This lever swings a robot's forearm: a reducer turns it, and its far end pulls a link. Distances run outward from the robot's middle plane; the shoulder axis is the centre.

- Reducer: face at 200 mm, spigot 360 mm across and 50 long pointing inward, flange 410 mm, sixteen M12 screws on a 386 mm circle.
- Bearing shared with the lower arm: 200 x 260 x 25 mm, from 110 to 135 mm. Its inner ring is pressed on through your part.
- Lower arm: turns on the same axis, on a reducer of its own. Its side next to your part is at 104 mm or less as far as 250 mm from the axis, then widens to 166 mm at 400. From 250 mm on, its back lies 88 to 104 mm behind its centre line, which comes within 25° of the line from the axis to your link pin.
- Link: pivot 450 mm from the axis, centred at 135 mm; eye 74 wide and 120 across. It swings from 26° to 155° off the line to the shoulder. At 26° its face passes 236 mm from the shoulder axis.
- Link pin: 50 mm, with a 116 mm flange that bears at 202 mm and takes ten M8 screws on a 92 mm circle.
- Turret wall: at 232 mm beside the hub; where the fork swings past, it comes in to 216 mm.

Peak torque is 20,000 N m and peak link force 105 kN, both reversing. 400 a year.

A large ring, a deep arm and a fork in one piece call for a casting. Ductile iron takes the reversing pull, and 400 a year pay for the pattern.

The hub ring is 470 mm across, enough for the reducer's flange and screws. It ends at 226 mm, 6 mm short of the turret. On the inner side a 260 mm seat, pressed, takes the shared bearing. The bore behind it is 232 mm: it leaves a 14 mm shoulder, yet lets a sleeve reach the inner ring.

The fork's slot is 80 mm wide, 3 mm clear of the eye on each side. It runs on across the hub's edge, because the link at 26° would otherwise pass only about 2 mm from it.

At the pin, each ear is at least 25 mm thick and 124 mm across. Half the peak pull on (124 - 50) x 25 mm² is about 28 MPa. Behind the slot the two ears join into one arm, with a pocket cored into it from below. The pocket ends 360 mm from the shoulder axis, which leaves at least 13 mm of iron between it and the slot. Ending at 372 mm, it would thin that wall to 2.7 mm, too little for iron to fill soundly between two cores.

Reducer pilot and pin bore are cut in one set-up, so that the axes stay parallel.

The model, in CadQuery:

```python
"""Crank."""

import math
import cadquery as cq

CRANK_L = 450
UP = cq.Vector(0, 0, 1)
LEFT, RIGHT = cq.Vector(0, 1, 0), cq.Vector(0, -1, 0)
ORIGIN = cq.Vector(0, 0, 0)
METRIC = {  # pitch, core
    8: (1.25, 6.8),
    12: (1.75, 10.2),
}
PRESS = 0.03  # interference of the shared bearing in its seat
LEAD = 0.8  # lead-in chamfer
FOUR_POINT = (200, 260, 25)
LINK_SEAL = (50, 68, 8)


def corners(points):
    """For each corner (x, y[, radius]): where its round begins, its middle, and where it ends."""
    out = []
    for before, here, after in zip(points[-1:] + points[:-1], points, points[1:] + points[:1]):
        p, r = cq.Vector(*here[:2]), here[2] if len(here) > 2 else 0
        if not r:
            out.append((p, None, p))
            continue
        u = (cq.Vector(*before[:2]) - p).normalized()
        v = (cq.Vector(*after[:2]) - p).normalized()
        half, inward = math.acos(u.dot(v)) / 2, (u + v).normalized()
        middle = p + inward * (r / math.sin(half) - r)
        out.append((p + u * (r / math.tan(half)), middle, p + v * (r / math.tan(half))))
    return out


def outline(sketch, points):
    """Draws a closed outline with rounded corners on a workplane."""
    turns = corners(points)
    last = turns[-1][2]
    sketch = sketch.moveTo(last.x, last.y)
    for a, mid, b in turns:
        if (a - last).Length > 1e-6:
            sketch = sketch.lineTo(a.x, a.y)
        if mid is not None:
            sketch = sketch.threePointArc((mid.x, mid.y), (b.x, b.y))
        last = b
    return sketch.close()


def upright(points, z0, z1):
    """Extrudes a plan (x, y) from z0 to z1."""
    return outline(cq.Workplane("XY", origin=(0, 0, z0)), points).extrude(z1 - z0)


def across(points, y0, y1, draft=0):
    """Extrudes a side view (x, z) from y0 to y1, with draft."""
    return outline(cq.Workplane("XZ", origin=(0, y0, 0)), points).extrude(y0 - y1, taper=draft)


def spun(profile, at=ORIGIN, out=LEFT):
    """The solid of a half section (radius, height[, round]) about an axis."""
    side = UP.cross(out)
    section = cq.Workplane(cq.Plane(at, side, side.cross(out)))
    return outline(section, profile).revolve(360, (0, 0, 0), (0, 1, 0))


def boss(d, z0, z1, at=ORIGIN, out=LEFT, edge=3, draft=3):
    """A cast boss, d across at its top, with draft and a rounded edge."""
    foot = d / 2 + abs(z1 - z0) * math.tan(math.radians(draft))
    return spun([(0, z0), (foot, z0), (d / 2, z1, edge), (0, z1)], at, out)


def seat(d, depth, at, out=LEFT, lead=LEAD):
    r = d / 2
    mouth = [(r + lead, 0.2), (r + lead, 0), (r, -lead)] if lead else [(r, 0.2)]
    return spun([(0, 0.2), *mouth, (r, -depth), (0, -depth)], at, out)


def left_face(at):
    """A workplane that looks out to the left, with its y up."""
    return cq.Workplane(cq.Plane(at, (-1, 0, 0), LEFT))


def tapped(places, m, depth):
    """Tapped holes at the points of a workplane."""
    pitch, core = METRIC[m]
    r, mouth = core / 2, m / 2
    deep = depth + 3 * pitch
    hole = (
        cq.Workplane("XZ")
        .polyline([(0, 1), (mouth, 1), (mouth, -depth), (r, -depth), (r, -deep), (0, -deep - 0.36 * r)])
        .close()
        .revolve(360, (0, 0, 0), (0, 1, 0))
        .val()
    )
    return places.eachpoint(lambda loc: hole.moved(loc), useLocalCoordinates=True)


SHOULDER_UNIT = dict(spigot=360, flange=410, case_ring=(12, 193, 16))

HUB_D, HUB_SEAT, HUB_OUT, HUB_IN, HUB_RECESS = 470, 200, 226, 135, 422
JOURNAL_Y = 110
LINK_Y = 135
FORK_GAP, FORK_W, FORK_D = 80, 130, 124
FORK_IN, FORK_OUT = LINK_Y - FORK_W / 2, LINK_Y + FORK_W / 2
PIN_SCREWS = (46, 10)
CRANK_SIDE = [(-150, 95), (-150, -165), (-405, -92, 50), (-478, -50), (-450, 58), (-340, 52, 80)]
CRANK_PLAN = [(-100, HUB_IN + 2), (-265, HUB_IN + 2, 40), (-345, FORK_IN, 30), (-540, FORK_IN), (-540, FORK_OUT), (-100, FORK_OUT)]
CRANK_SLOT = [(30, 260), (-10, 232, 60), (-131, 190, 100), (-372, -17, 50), (-402, -130), (-540, -130), (-540, 260)]  # takes the link at 26°
EAR_RELIEF = [(-372, 66), (-300, 30), (-264, 66)]  # clears the lower arm's back with the link at 155°
CRANK_BOSS = (-358, 6)


def hub_ring():
    """The ring of the crank or lower arm that takes a reducer's case."""
    r = HUB_D / 2
    return spun([(0, HUB_IN - 6), (r, HUB_IN, 8), (r - 2, HUB_OUT), (0, HUB_OUT)])


def hub_room():
    """Cored round the reducer's flange and behind its pilot"""
    r = SHOULDER_UNIT["spigot"] / 2
    return spun([
        (0, 146), (r + 3, 146, 3), (r + 3, HUB_SEAT - 19), (r - 3, HUB_SEAT - 19), (r - 3, HUB_SEAT + 3),
        (HUB_RECESS / 2, HUB_SEAT + 3, 2), (HUB_RECESS / 2, HUB_OUT + 40), (0, HUB_OUT + 40),
    ])


def crank_form():
    fork_end = cq.Vector(-CRANK_L, 0, 0)
    rib = across([(-215, 30), (-268, 44, 6), (-262, 92, 6), (-195, 100)], HUB_IN + 8, HUB_OUT - 4, 2)
    return (
        across(CRANK_SIDE, LINK_Y, FORK_OUT, 2)
        .faces(">Y").edges().fillet(7)
        .mirror("XZ", (0, LINK_Y, 0), union=True)
        .intersect(upright(CRANK_PLAN, -200, 200))
        .union(boss(FORK_D, LINK_Y, FORK_OUT + 2, fork_end, LEFT, 0, 2))
        .union(boss(FORK_D, -LINK_Y, -FORK_IN, fork_end, RIGHT, 5, 2))
        .union(hub_ring())
        .union(boss(304, -HUB_IN - 2, -JOURNAL_Y, out=RIGHT, edge=0, draft=12))
        .union(boss(32, FORK_OUT - 4, FORK_OUT + 6, cq.Vector(CRANK_BOSS[0], 0, CRANK_BOSS[1])))
        .union(rib.faces(">Y").edges().fillet(4))
    )


def crank_room():
    pocket = upright([(-250, 178, 6), (-360, 178, 6), (-360, 95, 6), (-350, 95, 6), (-275, 158, 6), (-250, 158, 6)], -200, -25)  # leaves 13 mm to the slot
    return (
        across(CRANK_SLOT, LINK_Y - FORK_GAP / 2, LINK_Y + FORK_GAP / 2)
        .union(across(EAR_RELIEF, FORK_IN - 2, LINK_Y - 10))
        .union(pocket.faces(">Z").edges().fillet(4))
        .union(hub_room())
        .union(spun([(0, JOURNAL_Y - 40), (116, JOURNAL_Y - 40), (116, HUB_SEAT), (0, HUB_SEAT)]))
    )


piece = crank_form().cut(crank_room())

# reducer flange and pilot
piece = piece.cut(seat(SHOULDER_UNIT["flange"] + 4, 3, LEFT * (HUB_SEAT + 3), lead=0))
piece = piece.cut(seat(SHOULDER_UNIT["spigot"], 20, LEFT * HUB_SEAT))

# pin bore, through both ears
pin_face = cq.Vector(-CRANK_L, FORK_OUT + 2, 0)
piece = piece.cut(seat(LINK_SEAL[0], FORK_W + 6, pin_face))

# arm bearing
piece = piece.cut(seat(FOUR_POINT[1] - PRESS, FOUR_POINT[2] + 1, LEFT * JOURNAL_Y, RIGHT))  # deeper than the ring, which the two reducers put in its place

# reducer screws, pin screws and clamp
m, ring_r, count = SHOULDER_UNIT["case_ring"]
piece = piece.cut(tapped(left_face(LEFT * HUB_SEAT).polarArray(ring_r, 180 / count, 360, count), m, 26))
piece = piece.cut(tapped(left_face(pin_face).polarArray(PIN_SCREWS[0], 0, 360, PIN_SCREWS[1]), 8, 15))
clamp_face = cq.Vector(CRANK_BOSS[0], FORK_OUT + 6, CRANK_BOSS[1])
piece = piece.cut(tapped(left_face(clamp_face).pushPoints([(0, 0)]), 8, 14))

result = piece
```
